A bomb disposal robot's hull needs a top that carries the arm and opens for battery and wiring. Positions are in mm from the centreline and forward of the drive axle. The top closes the gap between aluminium side plates at ±85 and skin edges at 27 and 640. A battery 130 wide and 240 long, centred at 246, lifts out through it under its own lid. Behind that, a second lid's fittings hang down within ±67, from 51 to 85. The arm's base is bolted on at 512: a 101 mm body passes through, and eight M6 screws lie on a 148 mm circle. The arm's drive can put a 229 N m tilting moment on that joint. Both lids must keep out water jets. Forty are made a year.

Two things matter here: flat sealing faces, and a stiff seat for the arm. Welding pulls a thin frame out of flat, so I cut it from 6 mm 5052 sheet by laser, weld it in slightly proud, and then face it with its seams to 5.5 mm.

The battery opening is 136 × 250 mm, 3 mm clear a side and 5 mm at each end. The rear one is 136 × 43 mm. Each has a rebate 6 mm wide and 2 mm deep, so a 3 mm sponge strip is squeezed by a third while the lid rests on metal.

The tilting moment pulls the worst arm screw with 4 × 229 / (8 × 0.148) = 774 N, which M6 threads in the plate can take. The battery lid's eight holes are 5.4 mm, for closed clinch nuts. The rear lid's six are tapped M4. They go right through the plate outside the sponge, so their screws go in with thread locker, which shuts the threads against water.

CAD program (CadQuery, mm):

```python
"""Deck frame."""

import cadquery as cq

SPONGE_GAP = 2
HULL_HALF = 90
SIDE_T = 5
INSIDE_HALF = HULL_HALF - SIDE_T
DECK_T = 5.5
DECK_Y = (28, 638.8)
HATCH_HALF = 68
HATCH_R = 8
HATCH_REBATE = 6
HATCH_SCREW = 11
HATCHES = {"Deck": (44, 87, 2), "Battery": (121, 371, 3)}  # from, to, screws a side
BLIND_NUT = (6.4, 10, 5.4, 1.4, 8.5)  # M4, under the battery lid's screws: its body across and high, its hole, its shank's length, its thread
TURRET_Y = 512
BASE_PCD = 148
BASE_BORE = 101


def hatch(kind, out=0, z=0):
    """A hatch in the deck, or what lies that far outside it."""
    y0, y1, _ = HATCHES[kind]
    return (
        cq.Workplane("XY", origin=(0, (y0 + y1) / 2, z))
        .rect(2 * (HATCH_HALF + out), y1 - y0 + 2 * out)
        .extrude(DECK_T)
        .edges("|Z")
        .fillet(HATCH_R + out)
    )


def hatch_screws(kind):
    y0, y1, count = HATCHES[kind]
    x, first, step = HATCH_HALF + HATCH_SCREW, y0 - 4, (y1 - y0 + 8) / (count - 1)
    return [(way * x, first + step * i) for way in (-1, 1) for i in range(count)] + [(0, y0 - HATCH_SCREW), (0, y1 + HATCH_SCREW)]


def make_deck_frame():
    piece = (
        cq.Workplane("XY", origin=(0, DECK_Y[0], 0))
        .box(2 * INSIDE_HALF, DECK_Y[1] - DECK_Y[0], DECK_T, centered=(True, False, False))
    )
    for kind in HATCHES:  # a lid is clamped on the faced deck, round the rebate that holds its gasket
        piece = (
            piece.cut(hatch(kind))
            .cut(hatch(kind, HATCH_REBATE, DECK_T - SPONGE_GAP))
            .faces(">Z")
            .workplane(origin=(0, 0, DECK_T))
            .pushPoints(hatch_screws(kind))
            .hole(BLIND_NUT[2] if kind == "Battery" else 4)
        )
    return (
        piece.faces(">Z")
        .workplane(origin=(0, TURRET_Y, DECK_T))
        .hole(BASE_BORE + 5)
        .faces(">Z")
        .workplane(origin=(0, TURRET_Y, DECK_T))
        .polarArray(BASE_PCD / 2, 22.5, 360, 8)
        .hole(6)
    )


result = make_deck_frame()
```
